Two of these carry a drone's slide-in battery under its belly. The battery box weighs about 1 kg and is 76 mm wide and 47 mm high with 5 mm corners. From the box's middle, y up, the belly is at y = 35, with M3 threads at x = ±26 that can be reached only from below. The box has a rib on top, 3 mm wide and 2.5 mm high at x = -12, which must pass one way up only. A guide rail 12 mm wide and 4 mm high runs beneath the box on the centreline. On the rear one, an M3 thumb screw comes in along the box at (0, 29) and needs a metal thread. Landings double the weight, and crews change batteries outdoors in sun and rain. The same piece serves front and rear, so the year takes 240.

Each hoop carries about 10 N on landing. I print it in ASA, which stands sunlight, with the box's direction upright. The layers then run round the ring, and its constant section needs no support.

The opening is 0.3 mm larger than the box all round, with grooves for the rib and the rail. An upside-down box meets solid wall. The wall is 2.5 mm and the hoop 16 mm long. Taken as a beam fixed at both ends with 10 N in the middle, its floor sees about 6 MPa.

Two 12 mm wide feet reach up to the belly. Their screws clamp 6.5 mm of plastic, so the heads stay above the box, and 7.5 mm holes through the floor let the driver in. A middle post holds a threaded insert behind a shoulder, so the thumb screw pulls it in and not out.

The part in build123d (millimetres):

```python
"""Battery hoop. About the box's middle, z along the box and y up."""

from build123d import *

BELLY_Z = 180
M3_CLEAR = 3.4
INSERT_L = 4
BOX_W = 76
BOX_H = 47
BOX_R = 5
BOX_Z = 145
BOX_PLAY = 0.3
RIB_X, RIB_W, RIB_H = -12, 3, 2.5  # a rib on the box keeps it from going in upside down
HOOP_T = 2.5
HOOP_L = 16
HOOP_SCREW_X = 26
HOOP_GRIP = 6.5
THUMB_Z = 174
RAIL_W = 12
RAIL_T = 4


def between(d, z0, z1, mode=Mode.ADD):
    """A cylinder along z, in the part that is being built."""
    with Locations((0, 0, (z0 + z1) / 2)):
        Cylinder(d / 2, abs(z1 - z0), mode=mode)


def box_section(grow):
    with BuildSketch() as section:
        RectangleRounded(BOX_W + 2 * grow, BOX_H + 2 * grow, BOX_R + grow)
    return section.sketch


top, inner = BELLY_Z - BOX_Z, BOX_H / 2 + BOX_PLAY
grooves = [((RIB_X, inner), RIB_W + 1, RIB_H), ((0, -inner), RAIL_W + BOX_PLAY, RAIL_T)]  # for the box's rib and for the rail
with BuildPart() as hoop:
    with BuildSketch():
        add(box_section(BOX_PLAY + HOOP_T))
        for x, w in ((-HOOP_SCREW_X, 12), (0, 9), (HOOP_SCREW_X, 12)):
            with Locations((x, top if x else top - 1.5)):
                Rectangle(w, top - inner, align=(Align.CENTER, Align.MAX))
        for at, w, h in grooves:
            with Locations(at):
                RectangleRounded(w + 2 * HOOP_T, 2 * (h + HOOP_T), HOOP_T)
        for at, w, h in grooves:
            with Locations(at):
                Rectangle(w, 2 * h, mode=Mode.SUBTRACT)
        add(box_section(BOX_PLAY), mode=Mode.SUBTRACT)
    extrude(amount=HOOP_L / 2, both=True)
    with Locations(*[Pos(x, top - HOOP_GRIP) * Rot(90, 0, 0) for x in (-HOOP_SCREW_X, HOOP_SCREW_X)]):
        Hole(M3_CLEAR / 2)
        between(7.5, 0, 2 * top, Mode.SUBTRACT)
    with Locations(Pos(0, THUMB_Z - BOX_Z, -HOOP_L / 2) * Rot(180, 0, 0)):  # the screw draws the insert against a shoulder
        CounterBoreHole(M3_CLEAR / 2, 2, INSERT_L + 0.6)

result = hoop.part
```
